- Job: hold an upright radio antenna inside a robot's left rear corner, and tie the side panel to the floor there.
- Datum, mm: the antenna's axis, and the top of the floor plate.
- Antenna socket: 1/4-36 thread, clamped by a nut; its seat is level, 94 above the floor. The antenna is 200 long; with its socket it weighs 26 g.
- Floor plate: M3 screw from below, 43 forward and 3 outboard.
- Side panel: M3 screw from outside, 42 forward and 139 up; the panel's inner face leans inward by 39° there. The panel goes on after this part.
- Rear facet of the side panel, behind that screw: its inner face crosses the antenna's axis 116 up, leans inward by 29° and is turned 22° to the rear. The antenna passes through a slot in it.
- Lifting handle on the side panel, one of two on the robot: 155 N upward, which is its half of the robot with its payload, and half as much again. Four more M3 screws hold the panel to the nose and the tail wall.
- A battery, with its strap, stands 17 inboard. The tail wall passes 7 outboard of the axis and runs inward to the rear at 29°.
- Dry indoor use; 100 a year.

Three seats at three heights and angles can come from one strip. A leg stands upright 12 mm outboard of the antenna, between battery and outer wall; it is 20 mm wide up to the shelf's height and 40 mm just above, then narrows under the side panel's rear facet to 9 mm at the pad. A foot, a shelf and a leaning pad all turn inward from it, so three bends are enough and nothing is welded.

The shelf reaches back from the leg to the antenna's axis and has a 6.5 mm hole for the socket. Its outer rear edge is cut at a slant, since the tail wall runs inward there.

Both M3 screws are driven from outside the robot, where nobody can hold a nut behind them. Foot and pad therefore have 4.2 mm holes for pressed-in nuts. The antenna is light, but the handle's pull is not. The leg is 9 mm wide at the pad and stands 12 mm outboard of the screw there, so it would yield at 160 MPa x 9 x 1.5² / 6 / 12 = 45 N. The handle's 155 N must therefore go through the panel's four screws to the nose and the tail wall. They do not share it evenly, but even a single M3 screw, with its 5 mm² of section, would see only 155 / 5 = 31 MPa in shear. The bracket is fixed to the same panel, though, and is bent as the panel gives. Still to be tried: pull the handle up with 155 N, and see that the leg keeps no bend under the pad. 1.5 mm 5052-H32 takes the nuts' 0.9 mm shanks with metal to spare. The bracket is laser-cut and tumbled.

CAD program (FreeCAD, mm):

```python
"""Left whip bracket. An upright from the floor to the side panel's leaning face (the shoulder), with a shelf for the antenna's socket.

Drawn in its place in the robot: x runs outboard from the centre line, y to the rear, z up from the ground.
The antenna's axis is at x = 148, y = 156; the top of the floor plate is at z = 63.3.
"""

import FreeCAD as App
import Part
from FreeCAD import Vector
from math import acos, degrees, tan

SKIN = 1.2
SHEET = 1.5
FLOOR_T = 2.5
CLINCH_HOLE = {3: 4.2, 4: 5.4}
HALF_WIDTH = 190
WAIST_Y = 97
TAIL_X, TAIL_Y = 123, 236
DECK_X = 110
DECK_REAR = 148
HEM_Z = 62
CREASE_Z = 152
TAIL_Z = 169
DECK_Z = 252
TAB_Z = HEM_Z - 2 * SKIN
FLOOR_Z = TAB_Z + SKIN + FLOOR_T
SHOULDER_REAR_SCREW = (114, 66)
WHIP_AT = (148, 156)
WHIP_SHELF_Z = 156
UPRIGHT_X, UPRIGHT_Y = 160, (103, 123)
BEND_R = 2 * SHEET  # outside radius of the bends


# A plane is a pair: a point on it and its unit normal.
def level(z):
    return Vector(0, 0, z), Vector(0, 0, 1)


def facing(x, y, z, at):
    """The plane with that normal, at that distance from the origin."""
    return Vector(x, y, z) * at, Vector(x, y, z)


def offset(plane, d):
    return plane[0] + plane[1] * d, plane[1]


def meet(a, b, c):
    """The point that three planes share."""
    (i, p), (j, q), (k, r) = a, b, c
    return (q.cross(r) * p.dot(i) + r.cross(p) * q.dot(j) + p.cross(q) * r.dot(k)) / p.dot(q.cross(r))


def bounded(plane, *limits):
    """The corners of the part of a plane that lies within other planes, which are given in turn."""
    return [meet(plane, a, b) for a, b in zip(limits, limits[1:] + limits[:1])]


def flat(corners, normal, rounded=(), corner_r=0):
    """A flat of the sheet, given on its outer face; the metal lies behind."""
    solid = Part.Face(Part.makePolygon(corners + corners[:1])).extrude(normal * -SHEET)
    if not rounded:
        return solid
    middles = [p - normal * (SHEET / 2) for p in rounded]
    edges = [e for e in solid.Edges if any((e.CenterOfMass - m).Length < 1e-4 for m in middles)]
    return solid.makeFillet(corner_r, edges)


def bend(z, y0, y1, along, angle):
    """A bend that carries on from the edge of the leg at height z."""
    x = UPRIGHT_X
    section = [Vector(x, y0, z), Vector(x, y1, z), Vector(x - SHEET, y1, z), Vector(x - SHEET, y0, z)]
    face = Part.Face(Part.makePolygon(section + section[:1]))
    return face.revolve(Vector(x - BEND_R, y0, z), along, angle)


def pierce(shape, at, normal, d, reach=5):
    return shape.cut(Part.makeCylinder(d / 2, 2 * reach, at - normal * reach, normal))


SHOULDER = (Vector(HALF_WIDTH, 0, CREASE_Z), Vector(DECK_Z - CREASE_Z, 0, HALF_WIDTH - DECK_X).normalize())
lean = SHOULDER[1]
rise = Vector(-lean.z, 0, lean.x)  # up the shoulder
WAIST, TAIL_TIP = Vector(HALF_WIDTH, WAIST_Y, CREASE_Z), Vector(TAIL_X, TAIL_Y, TAIL_Z)
QUARTER = (WAIST, (TAIL_TIP - WAIST).cross(Vector(DECK_X, DECK_REAR, DECK_Z) - WAIST).normalize())  # the side panel's three-cornered rear facet

WHIP_SEAT = SHOULDER[0] + Vector(0, SHOULDER_REAR_SCREW[0], 0) + rise * SHOULDER_REAR_SCREW[1]
UPRIGHT_SEAT = Vector(UPRIGHT_X - 9, sum(UPRIGHT_Y) / 2, FLOOR_Z - FLOOR_T)
WHIP = Vector(WHIP_AT[0], WHIP_AT[1], WHIP_SHELF_Z + SHEET)

pad, leg = offset(SHOULDER, -SKIN), facing(1, 0, 0, UPRIGHT_X)
(x, y), (front_y, back_y) = WHIP_AT, UPRIGHT_Y
front, back = (facing(0, 1, 0, v) for v in UPRIGHT_Y)
top = (pad[0] + rise * (SHOULDER_REAR_SCREW[1] + 7), rise)
up, down = Vector(0, 0, 1), Vector(0, 0, -1)

# The flats stop short of their sharp corners, to leave room for the bends
pad_angle = acos(lean.x)
setback = BEND_R * tan(pad_angle / 2)
crease = meet(leg, pad, front)
leg_top = crease.z - setback
sole_bend_z = FLOOR_Z + BEND_R
shelf_bend_z = WHIP_SHELF_Z + BEND_R
bend_x = UPRIGHT_X - BEND_R

leg_corners = bounded(leg, level(leg_top), front, level(sole_bend_z), back, level(shelf_bend_z),
                      facing(0, 1, 0, y - 13), offset(QUARTER, -2 * SKIN - 0.4))
pad_corners = bounded(pad, (crease + rise * setback, rise), front, top, offset(QUARTER, -1.9))

# The shelf's outer rear edge slants from (UPRIGHT_X, y - 12) to (x + 0.5, y + 9)
slant_y = y - 12 + BEND_R * 21 / (UPRIGHT_X - x - 0.5)
shelf_corners = [Vector(u, v, WHIP_SHELF_Z) for u, v in (
    (bend_x, back_y + 2), (bend_x, slant_y), (x + 0.5, y + 9), (x - 9, y + 9), (x - 9, back_y + 2))]

tip_x = UPRIGHT_SEAT.x - 5
sole_corners = [Vector(u, v, FLOOR_Z) for u, v in (
    (bend_x, back_y), (bend_x, front_y), (tip_x, front_y), (tip_x, back_y))]

bracket = flat(leg_corners, leg[1]).multiFuse([
    flat(pad_corners, lean, pad_corners[1:3], 2),
    flat(shelf_corners, down, shelf_corners[2:], 3),
    flat(sole_corners, down, sole_corners[2:], 3),
    bend(leg_top, front_y, min(leg_corners[-1].y, pad_corners[-1].y), Vector(0, -1, 0), degrees(pad_angle)),
    bend(shelf_bend_z, back_y + 2, y - 13, Vector(0, 1, 0), 90),
    bend(sole_bend_z, front_y, back_y, Vector(0, 1, 0), 90),
]).removeSplitter()

bracket = pierce(bracket, WHIP_SEAT, lean, CLINCH_HOLE[3])
bracket = pierce(bracket, UPRIGHT_SEAT, up, CLINCH_HOLE[3])
bracket = pierce(bracket, WHIP, up, 6.5)  # RP-SMA bulkhead socket, 1/4-36

result = bracket
Part.show(result)
```
